The middle of a servo motor's body holds the stator, cools it and joins the two ends.

- Within 70 mm square; 139 mm between end faces.
- Stator: 63.1 mm across, 21 to 122.5 mm behind the front face, from the rear. It gives off 130 W, reacts 13 N m and must stay tight 100 K above room temperature.
- Front flange: 61.92 mm spigot with O-ring, 5 mm long; four M4 screws on a 70 mm circle at 30, 120, 210 and 300 degrees, reaching 7.5 mm in.
- Rear housing: 62.92 mm spigot with O-ring, 5 mm long; four M4 screws at ±28.5 mm, reaching 9 mm in, with a bonded seal under each head.
- 3 mm dowels on the same circle: 330 degrees in front, 150 behind, 3 mm proud.
- Gearbox screws: M5, heads 8.5 mm, on a 75 mm circle at 45 degrees, from behind a 9 mm flange.
- Splashed with coolant; 2,000 a year.

The section is the same along most of the length and has to conduct heat, so I extrude it in 6063-T6. The die gives the square, five shallow grooves a face and a 3 mm port in each corner, which becomes the tapping hole for the rear screws. Casting draft would eat the wall, which is 3.0 mm at the middle of a flat.

The seat is bored to 63 mm, 0.1 mm tight on the stator. At 200 C it opens by 0.26 mm, so the stator drops in against a 0.5 mm step. At 100 K above room temperature aluminium outgrows steel by 0.07 mm, and 0.03 mm of grip remains. That is nominal: a bore at the top of H7 is 0.03 mm larger and takes all of it. So retaining compound for 200 C goes into the seat as well; 13 N m puts only 0.02 MPa of shear on it. Both mouths have 20 degree lead-ins for the O-rings.

Four corner reliefs, R9.5 and 40 mm long, let the M5 screws and a key in. They clear the heads by 0.3 mm and leave 1.4 mm of wall to the stator and 1.0 mm to the front M4 threads. The ports open into them, so coolant can reach the rear screws; the seals under those screws' heads keep it out of the motor.

CAD program (build123d, mm):

```python
"""Stator housing.

z = 0 is its front face, and z points to the rear. Angles run from x towards y, anticlockwise as seen from behind.
STACK_X alone counts from the front of the flange, FLANGE_T ahead of z = 0.
"""

import math
from build123d import *

SIDE = 70
FLANGE_T = 9
HOUSING_L = 139
GROOVES, GROOVE_PITCH, GROOVE_R, GROOVE_DEPTH = 5, 13, 1.5, 0.5  # along each face
M4 = (4, 7, 4, 3)
PITCH = {2.5: 0.45, 3: 0.5, 4: 0.7}
FLANGE_SCREW_PCD = 70
FLANGE_SCREW_ANGLE = 30
DOWEL_D, DOWEL_L, DOWEL_OUT, DOWEL_ANGLE = 3, 8, 3, 330  # front one, the rear one opposite, on the flange screws' circle
HOUSING_CORNER_R = 7
PORT_AT, PORT_D = 28.5, 3  # extruded screw port in each corner; its rear end is drilled true to the bore, and tapped
RELIEF_AT, RELIEF_R, RELIEF_L, RELIEF_FILLET = 30, 9.5, 40, 2  # room for the mounting screws and their key
FRONT_BORE_D, BORE_LEAD_IN = 62, 1
FRONT_TAP_DEPTH, REAR_TAP_DEPTH, DRILL_PAST = 9.5, 11.5, 2.5
STATOR_D = 63
STACK_X = 30
UP = (Align.CENTER, Align.CENTER, Align.MIN)
DOWN = (Align.CENTER, Align.CENTER, Align.MAX)


def polar(radius, angle):
    return radius * math.cos(math.radians(angle)), radius * math.sin(math.radians(angle))


def drafted(depth, angle):
    return depth * math.tan(math.radians(angle))


def half_section(*points):
    """A sketch to revolve about z, from (diameter, z) points."""
    with BuildSketch(Plane.XZ) as section:
        with BuildLine():
            Polyline(*[(d / 2, z) for d, z in points], close=True)
        make_face()
    return section.sketch


def blind_hole(d, depth):
    """A hole down from z = 0 with the point of a 140 degree drill."""
    with BuildPart(mode=Mode.PRIVATE) as hole:
        revolve(half_section((0, 0), (d, 0), (d, -depth), (0, -depth - drafted(d / 2, 20))), Axis.Z)
    return hole.part


def tapped_hole(d, depth, past=DRILL_PAST):
    """A thread down from z = 0, and its tap drill's hole beyond."""
    with BuildPart(mode=Mode.PRIVATE) as hole:
        add(blind_hole(d - PITCH[d], depth + past))
        Cylinder(d / 2, depth, align=DOWN)
    return hole.part


def around(radius, count, first):
    return [polar(radius, first + 360 * k / count) for k in range(count)]


def grid(width, height):
    return [(i * width / 2, j * height / 2) for i, j in ((1, 1), (-1, 1), (-1, -1), (1, -1))]


FLANGE_SCREWS = around(FLANGE_SCREW_PCD / 2, 4, FLANGE_SCREW_ANGLE)
FRONT_DOWEL, REAR_DOWEL = around(FLANGE_SCREW_PCD / 2, 2, DOWEL_ANGLE)
PORTS = grid(2 * PORT_AT, 2 * PORT_AT)


def groove_spots(faces):
    """The centres of the grooves' arcs, on the faces at these angles."""
    out = SIDE / 2 + GROOVE_R - GROOVE_DEPTH
    return [Rot(0, 0, angle) * Pos(out, (k - (GROOVES - 1) / 2) * GROOVE_PITCH) for angle in faces for k in range(GROOVES)]


def housing_profile():
    """The extruded section, without its bore."""
    with BuildSketch() as profile:
        RectangleRounded(SIDE, SIDE, HOUSING_CORNER_R)
        with Locations(*groove_spots((0, 90, 180, 270))):
            Circle(GROOVE_R, mode=Mode.SUBTRACT)
        with Locations(*PORTS):
            Circle(PORT_D / 2, mode=Mode.SUBTRACT)
    return profile.sketch


def housing_bore():
    """(diameter, z) along the bore from the rear: stator seat, its shoulder, and the flange's register."""
    shoulder, flare = STACK_X - FLANGE_T, 2 * drafted(BORE_LEAD_IN, 20)
    return [(STATOR_D + flare, HOUSING_L), (STATOR_D, HOUSING_L - BORE_LEAD_IN), (STATOR_D, shoulder), (FRONT_BORE_D, shoulder),
            (FRONT_BORE_D, BORE_LEAD_IN), (FRONT_BORE_D + flare, 0)]


with BuildPart() as relief:
    Cylinder(RELIEF_R, RELIEF_L, align=UP)
    fillet(relief.edges().sort_by(Axis.Z)[-1], RELIEF_FILLET)
with BuildPart() as housing:
    extrude(housing_profile(), HOUSING_L)
    revolve(half_section((0, HOUSING_L), *housing_bore(), (0, 0)), Axis.Z, mode=Mode.SUBTRACT)
    with GridLocations(2 * RELIEF_AT, 2 * RELIEF_AT, 2, 2):
        add(relief.part, mode=Mode.SUBTRACT)
    with Locations(*FLANGE_SCREWS):
        add(tapped_hole(4, FRONT_TAP_DEPTH), rotation=(180, 0, 0), mode=Mode.SUBTRACT)
    with Locations(*[(*port, HOUSING_L) for port in PORTS]):
        Cylinder((4 - PITCH[4]) / 2, REAR_TAP_DEPTH + DRILL_PAST, align=DOWN, mode=Mode.SUBTRACT)
        Cylinder(M4[0] / 2, REAR_TAP_DEPTH, align=DOWN, mode=Mode.SUBTRACT)
    with Locations(Location((*FRONT_DOWEL, 0), (180, 0, 0)), Location((*REAR_DOWEL, HOUSING_L))):
        add(blind_hole(DOWEL_D, DOWEL_L - DOWEL_OUT + 1), mode=Mode.SUBTRACT)

result = housing.part
```
